Design the guide for a sprung suction cup stem, held in a 14.4 mm hole in a 3 mm plate and adjustable in height by hand. Take the plate's upper face as zero. A hardened plunger of 9.95 mm slides from below; its top is at −3 mm when hanging free and must stop at +12 mm. A 5.95 mm bolt screwed into the plunger passes up through the guide, and its 11.5 mm head lands at +15 mm as the lower stop, under up to 190 N. A 7.8 mm spring round the bolt pushes up at +12 mm. The cup's lip hangs 74 mm below zero and may be knocked sideways with 200 N. Grinding dust is about, the stem makes some 500 strokes a day, and one tool a year takes sixteen.

One turned sleeve does four jobs: it guides, seats the spring, stops the stem both ways and keeps dust off the spring. Free-cutting brass runs well, greased, against hardened steel. Only the outside is chrome-plated: the bore and the lip's hole are masked and stay bare brass, which also keeps their 0.05 mm of play.

A 10 mm bore takes the plunger. At the top a 3 mm lip with a 6 mm hole guides the bolt, so the stem is held at two heights. The spring and the plunger's top bear on the lip from below, the bolt's head from above. 190 N shears it at only 2 MPa.

The sleeve is 28 mm long and ends 13 mm below zero, which leaves 10 mm of plunger in the bore when it hangs free. M14 × 1 runs over all but the lowest 3 mm. Two 4 mm nuts grip the plate and set the height.

The knock bends the sleeve most under the lower nut: 200 N × 67 mm over 129 mm³ gives 104 MPa.

The part in FreeCAD (millimetres):

```python
"""Stem sleeve, upright. Its lower end is at z = 0, 13 mm below the plate's upper face."""

import FreeCAD as App
import Part
from FreeCAD import Vector

SLEEVE_D = 14
SLEEVE_L = 28
SLEEVE_LIP = 3  # the plunger runs in the sleeve's bore and the bolt in its lip, both greased: 28 mm from end to end
PLUNGER_D = 10
BOLT_D = 6


def half_section(points):
    """Half the section of a round piece, from (diameter, z) corners."""
    corners = [Vector(d / 2, 0, z) for d, z in points]
    return Part.Face(Part.makePolygon(corners + corners[:1]))


SLEEVE_OUTSIDE = [(SLEEVE_D - 0.6, 0), (SLEEVE_D, 0.3), (SLEEVE_D, SLEEVE_L - 0.7), (SLEEVE_D - 1.4, SLEEVE_L)]  # M14 x 1
SLEEVE_INSIDE = [(PLUNGER_D + 0.6, 0), (PLUNGER_D, 0.3), (PLUNGER_D, SLEEVE_L - SLEEVE_LIP), (BOLT_D, SLEEVE_L - SLEEVE_LIP), (BOLT_D, SLEEVE_L)]

sleeve = half_section(SLEEVE_OUTSIDE + SLEEVE_INSIDE[::-1]).revolve(Vector(0, 0, 0), Vector(0, 0, 1), 360)

result = sleeve
Part.show(result)
```
